Two lamps on a server's backplane have to show at the front of a drive tray that has no wiring. Measure from the tray's centre, the bay floor and the drive's connector end. The lamps are 52.7 mm right, 11.8 and 17.8 up, just behind the connector end. The light leaves through two 3.8 mm holes, 49.5 right, 13.5 and 19.5 up, in a curved front whose face is 173.8 forward there and 2.4 thick. On the way it runs between a steel rail, outer face 51.66 right, and the bay wall at 53.7; it can turn inwards only beyond 155 forward. The rail offers two clips, 3 wide, centred 14.8 up at 4 and 70.5 forward, with their inner faces 52.8 right, and a window 15.3 to 18 up, 74.7 to 82.3 forward. A steel hook also comes through the rail, 15.7 to 16.6 up, 14 to 22.5 forward, and reaches 53.3 right. Nothing may pass the rail's inner face at 50.9. Flame rating is V-0, and 100,000 sets are made yearly.

The slot beside the rail is 2.04 mm wide. The lower pipe is 1.3 × 2.4 mm there and the upper one 1.3 × 2.1, which leaves about 0.35 mm or more on both sides. Near the front each steps 3.2 mm in and at most 1.7 up over 13 mm of length, a gentle 16°, and ends in a 3.6 mm round that stands 0.3 proud of the front.

The steel hook lies between the pipes. At the lower pipe's height of 2.4 mm, the upper pipe's underside would be 16.6 up, right on the hook's top, with no gap. So that underside lies at 16.9 along the rail; the pipe is 2.1 mm high there and clears the hook by 0.3, more than the 0.2 that the key can drop in the rail's window. The upper pipe's rear face is an eighth smaller for it, so its lamp may show a little dimmer.

Both pipes are one moulding in clear V-0 polycarbonate, from a polished mould parted along their middle. The gate is at the middle bridge, away from the faces that pass light.

Three bridges stand on the rail, and the clips hold two of them down. The moulding goes in 2 mm forward and slides back under the clips; a key in the rail's window then limits it rearwards. A fourth bridge, behind the front wall, keeps it from sliding forward again.

The bridges may carry some light from one pipe to the other, which has to be tested.

The part in FreeCAD (millimetres):

```python
"""Light pipes. Both pipes in one moulding; they lead the backplane's two lamps to the bezel, the tray's curved front.

y = 0 is the bezel's rear face and y runs to the rear, so the connector end is at y = 149.5.
"""

from math import sqrt
import FreeCAD as App
import Part
from FreeCAD import Vector

PLAY = 0.1
HALF = 101.6 / 2 + PLAY
REAR = 149.5  # connector end
SHEET = 0.76
RAIL_OUT = HALF + SHEET
FRONT = -27.5
BOW_R = 380
FRONT_WALL = 2.4
EDGE_R = 0.6
LENS_X, LENS_Z, LENS_D, LENS_PROUD = 49.5, [13.5, 19.5], 3.6, 0.3
PIPE_X, PIPE_T, PIPE_H, PIPE_Z, PIPE_END, JOG = 52.7, 1.3, 2.4, [11.8, 17.8], REAR - 2, (-6, -19)
PIPE_LIFT = [0, 0.3]  # raises the upper pipe's underside along the rail, clear of the steel hook, whose top is at 16.6
BRIDGES = [10, 77.5, 144]
BRIDGE_L = 3
KEY_Y, KEY_Z = (69.5, 74.5), (15.5, 17.8)  # a key of the pipes lies flush in the rail's window


def bow(x, back=0):
    """The y of the bowed front at x, or of a face that lies back from it."""
    return FRONT + BOW_R - sqrt((BOW_R - back) ** 2 - x * x)


def section(x, y, z, height):
    """A pipe's outline across y, centred on x and z."""
    x0, x1 = x - PIPE_T / 2, x + PIPE_T / 2
    z0, z1 = z - height / 2, z + height / 2
    return Part.makePolygon(
        [Vector(x0, y, z0), Vector(x1, y, z0), Vector(x1, y, z1), Vector(x0, y, z1), Vector(x0, y, z0)]
    )


pipes = []
for z, lens_z, lift in zip(PIPE_Z, LENS_Z, PIPE_LIFT):
    middle, height = z + lift / 2, PIPE_H - lift
    jog = Part.makeLoft(
        [section(PIPE_X, JOG[0], middle, height), section(LENS_X, JOG[1], lens_z, PIPE_H)], True, True
    )
    straight = Part.makeBox(
        PIPE_T, PIPE_END - JOG[0], height, Vector(PIPE_X - PIPE_T / 2, JOG[0], middle - height / 2)
    )
    lens_front = bow(LENS_X, -LENS_PROUD)
    lens = Part.makeCylinder(
        LENS_D / 2, JOG[1] - lens_front, Vector(LENS_X, lens_front, lens_z), Vector(0, 1, 0)
    )
    front_edge = min(lens.Edges, key=lambda e: e.CenterOfMass.y)
    lens = lens.makeFillet(EDGE_R, [front_edge])
    pipes += [jog, straight, lens]

# Three bridges stand on the rail, and a fourth, behind the bezel's front wall, keeps two of them under the rail's clips
bridges = [
    Part.makeBox(
        PIPE_X - RAIL_OUT, BRIDGE_L, PIPE_Z[1] - PIPE_Z[0], Vector(RAIL_OUT, y - BRIDGE_L / 2, PIPE_Z[0])
    )
    for y in BRIDGES
]
front_bridge = Part.makeBox(
    PIPE_T,
    PIPE_T,
    LENS_Z[1] - LENS_Z[0],
    Vector(LENS_X - PIPE_T / 2, bow(LENS_X + PIPE_T / 2, FRONT_WALL) + PLAY, LENS_Z[0]),
)
key = Part.makeBox(
    PIPE_X - HALF, KEY_Y[1] - KEY_Y[0], KEY_Z[1] - KEY_Z[0], Vector(HALF, KEY_Y[0], KEY_Z[0])
)

result = pipes[0].multiFuse(pipes[1:] + bridges + [front_bridge, key])
Part.show(result)
```
